- Pivot for a lever that stops a robot's slewing axis; the lever must keep turning freely.
- Heights are from the flat iron seat on which the lever lies.
- Below the seat: a 24 mm bore, 22 mm deep, with an M10 thread 19 mm deep in its floor.
- Lever: 24 mm bore up to 19.7 mm, then a recess 32 mm across up to its top at 28 mm. Nothing should stand above the lever.
- Load: 20 kN sideways from the lever's bore when the arm runs into its stop; hardly any otherwise.
- Must come out from above for replacement.
- 300 a year, in oily workshop air.

A plain screw would take the blow on its thread. This pin stands on the floor of the iron bore with a 23.94 mm body, and an M10 screw through its middle only holds it down.

The 20 kN acts about 10 mm above the seat. Bending there is 200 N m on a 24 mm section with an 11 mm hole, about 155 MPa, so plain C45 serves.

The head is 30 mm across and 7 mm high. Its underside is at 20 mm, 0.3 mm above the recess floor, so tightening the screw can't clamp the lever. Its top is at 27 mm, 1 mm below the lever's. A counterbore 17.5 mm wide and 10 mm deep sinks the screw head flush. The pin is turned from bar in two chuckings and blackened.

CAD program (OpenSCAD, mm):

```openscad
// J1 stop pin.
// The lever's pivot. It stands on the floor of a bore in the base, which takes the blow; its screw only holds it down.

$fn = 96;

LEAD = 0.8;  // lead-in on every seat and spigot
RUN = 0.06;  // off the diameter of a shaft that turns or slides in
CLEAR = 11;  // M10 clearance hole
SPOT = 17.5;  // M10 counterbore
PIN_SINK = 10;

d = 24;  // journal
length = 20;  // its length
seated = 22;  // length below the lever
head = 30;
high = 7;  // head height

r = (d - RUN) / 2;
end = length + high;

module j1_stop_pin() {
    rotate_extrude()
        polygon([
            [CLEAR / 2, -seated],
            [r - LEAD, -seated],
            [r, LEAD - seated],
            [r, length],
            [head / 2, length],
            [head / 2, end - 1],
            [head / 2 - 1, end],
            [SPOT / 2, end],
            [SPOT / 2, end - PIN_SINK],
            [CLEAR / 2, end - PIN_SINK]
        ]);
}

j1_stop_pin();
```
